Please design the lower bodywork for the front half of a trench roller. It keeps clay and hands away from the engine and lets in cooling air at the nose. 400 a year.

Coordinates in mm: steering axis x = y = 0, nose toward -y, z from the ground.
- Four M10 threads at x = ±265, y = -745 and -300, in brackets at z = 490. The frame is up to 496 wide, but at most 442 from y = -812 to the nose, where it tapers with the shell and ends at y = -945; the shell is lowered over it.
- Drums turn below: axle at y = -525, z = 261.5, radius 261.5, plus some movement on rubber.
- At the back, joint and hoses need a way 260 wide up to z = 1,060. The steering cylinders run from the rear half to the joint, and end about 90 short of this shell.
- Louvres 168 high, centred at z = 650, are glued in behind the nose: one 244 wide, two 134.
- A hood closes on the upper edge and latches at x = -125, z = 1,187.

Width: at most 630. It meets engine heat, stones and knocks.

A body 600 mm wide, 841 long and 715 high is too large for an injection tool at 400 a year. Rotomoulding gives it in one piece from a cheap mould. It is moulded shut, then the openings are milled. PA6 stands engine heat better than polyethylene, and a 6 mm wall takes knocks.

The floor is cut open so that the shell goes down over the frame, and a rim stays for the four screws. Their holes are 14.5 mm, for steel sleeves that carry the bolts' load; plastic alone would creep and let them loosen.

Over the drum each side is cut away up to z = 561. The nearest edge stays about 36 mm from the drum, which leaves room for the rubber's movement.

The rear wall rises to z = 1,205 to carry latch and hood, with one opening for joint and hoses. Its side slots, which make it 490 wide from z = 610 to 690, are milled as in the rear half's shell; nothing passes through them here, and they could be left out. The nose has three windows with 14 mm corners. The middle one is 214 × 139 mm, so its louvre overlaps by about 15 mm for the glue.

The part in CadQuery (millimetres):

```python
"""Front shell."""

import math
import cadquery as cq

SHELL_WALL = 6
SHELL_X, SHELL_FOOT, SHELL_CORNER, SHELL_EDGE = 300, 490, 25, 10
BULKHEAD_Y, BULKHEAD_TOP = -120, 1205
PILLAR_FOOT, PILLAR_TOP_X = 800, 258  # the pillars lean in above this height
PILLAR_Y, PILLAR_KNEE = -258, (-240, 1150)
LEDGE_X, LEDGE_Z = 15, 20  # the chamfer along the belt line
ARCH = [(-715, SHELL_FOOT), (-643, 561), (-392, 561), (-330, SHELL_FOOT)]
FRONT = dict(end=-961, facet=137, sweep=58, belt=[(-900, 770), (-765, 787), (-720, 751), (PILLAR_Y, 801)])
TRIM_RADIUS = 9  # the router rounds the corners of the trimmed edges
DOORWAY_X, DOORWAY_TOP = 135, 1070  # between the bodies
CYLINDER_PORT_X, CYLINDER_PORT_Z = 245, (610, 690)
FLOOR_X, FLOOR_MARGIN = 250, 14
SHELL_SCREWS = [(265, -745), (265, -300)]
LIMITER_HOLE = 14.5
GRILLE_Z, GRILLE_X, GRILLE_CORNER = (581, 720), 107, 14
SIDE_GRILLE = [(153, 579), (256, 605), (256, 720), (153, 720)]
LATCH_X, LATCH_Z, LATCH_HOLE = -125, 1187, 16.5
BAY_RIM = (223, -812)


def outline(points, inset=0.0):
    """A sketch through (x, y) or (x, y, corner radius) points, made smaller all round by inset."""
    turn = sum(a[0] * b[1] - a[1] * b[0] for a, b in zip(points, [*points[1:], points[0]]))
    corners = [p[:2] for p in (points if turn > 0 else points[::-1])]
    sketch = cq.Sketch().polygon([*corners, corners[0]])
    for x, y, radius in (p for p in points if len(p) == 3):
        sketch = sketch.vertices(cq.selectors.NearestToPointSelector((x, y, 0))).fillet(radius).reset()
    if inset:
        rim = sketch.faces().val().outerWire()
        sketch = cq.Sketch().face(rim.offset2D(-inset, "intersection")[0])
    return sketch


def both_sides(points):
    """The right half of a symmetric outline, completed."""
    return [*points, *[(-p[0], *p[1:]) for p in reversed(points) if p[0]]]


def along(a, b, x):
    """The height at x of the line through a and b."""
    return a[1] + (b[1] - a[1]) * (x - a[0]) / (b[0] - a[0])


def prism(plane, points, start, end, inset=0.0):
    """An outline on a plane, from start to end along the plane's normal."""
    return cq.Workplane(plane).workplane(offset=start).placeSketch(outline(points, inset)).extrude(end - start)


def ruled(*sections):
    """A solid with straight flanks through outlines given as points in space."""
    wires = [cq.Wire.makePolygon([cq.Vector(*p) for p in points], close=True) for points in sections]
    return cq.Workplane(obj=cq.Solid.makeLoft(wires, True))


SIDE, END = "YZ", "XZ"  # seen from +x: (y, z); seen from the outer end: (x, z)


def shell_plan():
    return both_sides([(FRONT["facet"], FRONT["end"], 60), (SHELL_X, FRONT["end"] + FRONT["sweep"], SHELL_CORNER), (SHELL_X, BULKHEAD_Y, 14)])


def pillar_x(z):
    return along((PILLAR_FOOT, SHELL_X), (BULKHEAD_TOP, PILLAR_TOP_X), z)


def belt_line():
    """The seam between shell and hood, from the outer end over the pillar."""
    points = [*FRONT["belt"], PILLAR_KNEE, (BULKHEAD_Y - 20, BULKHEAD_TOP)]
    return [(-1000, FRONT["belt"][0][1]), *[(*p, TRIM_RADIUS) for p in points], (-100, BULKHEAD_TOP)]


def shell_body(wall=0):
    """The closed moulding of a lower shell, or the room inside it."""
    slope = LEDGE_Z / LEDGE_X
    sink = wall * math.hypot(1, slope)
    corner_y, corner_z = FRONT["belt"][0]
    run_out = [(-1000, corner_z + 2 * LEDGE_Z), (corner_y + 5, corner_z + 1.5 * LEDGE_Z)]
    belt = [*run_out, *FRONT["belt"][1:], (-100, along(*FRONT["belt"][-2:], -100))]
    crest, eave = SHELL_X - 2 * LEDGE_X - (sink - wall) / slope, SHELL_X + LEDGE_X
    top = BULKHEAD_TOP + 25 - wall

    def roof(x, up):
        return [(x, y, z + up) for y, z in belt] + [(x, -100, 400), (x, -1000, 400)]

    def pillar(z):
        x, y = pillar_x(z), along((FRONT["belt"][-1][1], PILLAR_Y), PILLAR_KNEE[::-1], z)
        section = both_sides([(x, BULKHEAD_Y, SHELL_EDGE + 4), (x, y + LEDGE_Z), (x - 2 * LEDGE_X, y - LEDGE_Z)])
        return outline(section, wall).moved(cq.Location((0, 0, z)))

    body = prism("XY", shell_plan(), SHELL_FOOT + wall, top + 1, wall).faces("<Z").edges().fillet(SHELL_EDGE - wall)
    lower = ruled(roof(-eave, -2 * LEDGE_Z - sink), roof(-crest, LEDGE_Z - wall), roof(crest, LEDGE_Z - wall), roof(eave, -2 * LEDGE_Z - sink))
    pillars = cq.Workplane("XY").placeSketch(pillar(700), pillar(top)).loft(ruled=True)
    return body.intersect(lower.union(pillars))


def arch_line():
    def flank(a, b):
        return along(a[::-1], b[::-1], SHELL_FOOT - 20), SHELL_FOOT - 20

    return [flank(*ARCH[:2]), *[(*p, TRIM_RADIUS) for p in ARCH[1:3]], flank(*ARCH[2:])]


def floor_opening():
    """The opening under a shell, through which it goes down over the frame."""
    end = FRONT["end"] + FLOOR_MARGIN
    x, step = BAY_RIM
    corner = end + FRONT["sweep"] * (x - FRONT["facet"]) / (SHELL_X - FRONT["facet"])
    outer = [(FRONT["facet"], end, 30), (x, corner, 15), (x, step, TRIM_RADIUS), (FLOOR_X, step, TRIM_RADIUS)]
    return both_sides([*outer, (FLOOR_X, BULKHEAD_Y - 14, TRIM_RADIUS)])


def doorway():
    """The bulkhead's opening for joint and hoses, from its foot up and down again; the side slots match the rear shell's."""
    low, high = CYLINDER_PORT_Z
    round_end = (high - low) / 2 - 1
    return both_sides([(DOORWAY_X, SHELL_FOOT - 20), (DOORWAY_X, low, 10), (CYLINDER_PORT_X, low, round_end), (CYLINDER_PORT_X, high, round_end), (DOORWAY_X, high, 10), (DOORWAY_X, DOORWAY_TOP, 30)])


def grille_windows():
    """The three openings in the nose, seen from the front."""
    middle = both_sides([(GRILLE_X, z, GRILLE_CORNER) for z in GRILLE_Z])
    return [middle, *[[(way * x, z, GRILLE_CORNER) for x, z in SIDE_GRILLE] for way in (1, -1)]]


shell = (
    shell_body()
    .cut(shell_body(SHELL_WALL))
    .intersect(prism(SIDE, [*belt_line(), (-100, 400), (-1000, 400)], -400, 400))
    .cut(prism(SIDE, arch_line(), -400, 400))
    .cut(prism("XY", floor_opening(), SHELL_FOOT - 1, SHELL_FOOT + 10))
    .cut(prism(END, doorway(), -BULKHEAD_Y - 1, -BULKHEAD_Y + 20))
)
for window in grille_windows():
    shell = shell.cut(prism(END, window, 890, 1000))

screw_holes = (
    cq.Workplane("XY", origin=(0, 0, SHELL_FOOT))
    .pushPoints(both_sides(SHELL_SCREWS))
    .circle(LIMITER_HOLE / 2)
    .extrude(SHELL_WALL)
)
latch_hole = (
    cq.Workplane(END, origin=(LATCH_X, BULKHEAD_Y, LATCH_Z))
    .circle(LATCH_HOLE / 2)
    .extrude(10, both=True)
)

result = shell.cut(screw_holes).cut(latch_hole)
```
